Both ends of an AT10 toothed belt, 32 mm wide, are clamped to a slide that the belt pulls with up to 1750 N. The belt's body is 2.0 mm thick under its 2.5 mm teeth. The teeth lie in a grooved plate, 164 x 80 and 8 thick, which takes eight of them from each end. This part presses on the belt's smooth back. M8 screws pass through both, at 20 and 60 mm either side of the middle along the belt and 28 mm either side across it. Four of the screws end in nuts beyond the slide's edge. The grip must not depend on how hard the screws are tightened. Four are needed a year.

The teeth carry the pull, and the belt's pretension on top of it. In a linear drive that is usually set about as high as the pull, so that the slack run stays taut. The tight end then takes up to 1750 + 1750 = 3500 N, or 3500 / 8 = 438 N a tooth. The jaw only has to keep the teeth in their grooves. If it pressed on the belt alone, the screws would crush the polyurethane and later work loose.

I mill a channel 34 wide and 1.9 deep along its face. The lands beside it, 23 mm wide each, close metal on metal against the grooved plate. The 2.0 mm belt body is then squeezed by 0.1 mm, whatever the torque.

The outline and the eight 9 mm holes follow the grooved plate. Half the jaw hangs free of the slide, so I make it 12 mm thick, which leaves 10.1 mm behind the belt. The blank is laser cut from 6061, drilled and milled.

The part in FreeCAD (millimetres):

```python
"""Belt jaw."""

import FreeCAD as App
import Part
from FreeCAD import Vector

CLEAR = {3: 3.4, 4: 4.5, 5: 5.5, 6: 6.6, 8: 9, 10: 11, 12: 12.5, 16: 17.5}  # clearance holes


def grid(xs, ys):
    return [(x, y) for x in xs for y in ys]


def row(middle, pitch, count):
    return [middle + (k - (count - 1) / 2) * pitch for k in range(count)]


def square(centre, dx, dy):
    return grid(row(centre[0], dx, 2), row(centre[1], dy, 2))


CELL = 40


class BELT:
    w = 32


class CLAMP:  # eight teeth of each end of the belt
    long = 160
    w = 80
    jaw = 12
    channel = 1.9
    offset = CELL


CLAMP_HOLES, CLAMP_BOLTS = [square((side * CLAMP.offset, 0), CELL, 56) for side in (-1, 1)]


def block(x0, x1, y0, y1, z0, z1):
    return Part.makeBox(x1 - x0, y1 - y0, z1 - z0, Vector(x0, y0, z0))


def pierce(plate, points, d, t):
    return plate.cut([Part.makeCylinder(d / 2, t + 2, Vector(x, y, -1)) for x, y in points])


CLAMP_GROOVE_L = BELT.w + 2


def clamp_plate(t):
    length = CLAMP.long + 4
    plate = block(-length / 2, length / 2, -CLAMP.w / 2, CLAMP.w / 2, 0, t)
    corners = [e for e in plate.Edges if e.BoundBox.ZLength > t / 2]
    plate = plate.makeFillet(5, corners)
    return pierce(plate, CLAMP_HOLES + CLAMP_BOLTS, CLEAR[8], t)


jaw = clamp_plate(CLAMP.jaw)
jaw = jaw.cut(block(-CLAMP.long, CLAMP.long, -CLAMP_GROOVE_L / 2, CLAMP_GROOVE_L / 2, CLAMP.jaw - CLAMP.channel, CLAMP.jaw + 1))  # the lands beside the belt bear on the clamp

result = jaw.removeSplitter()
Part.show(result)
```
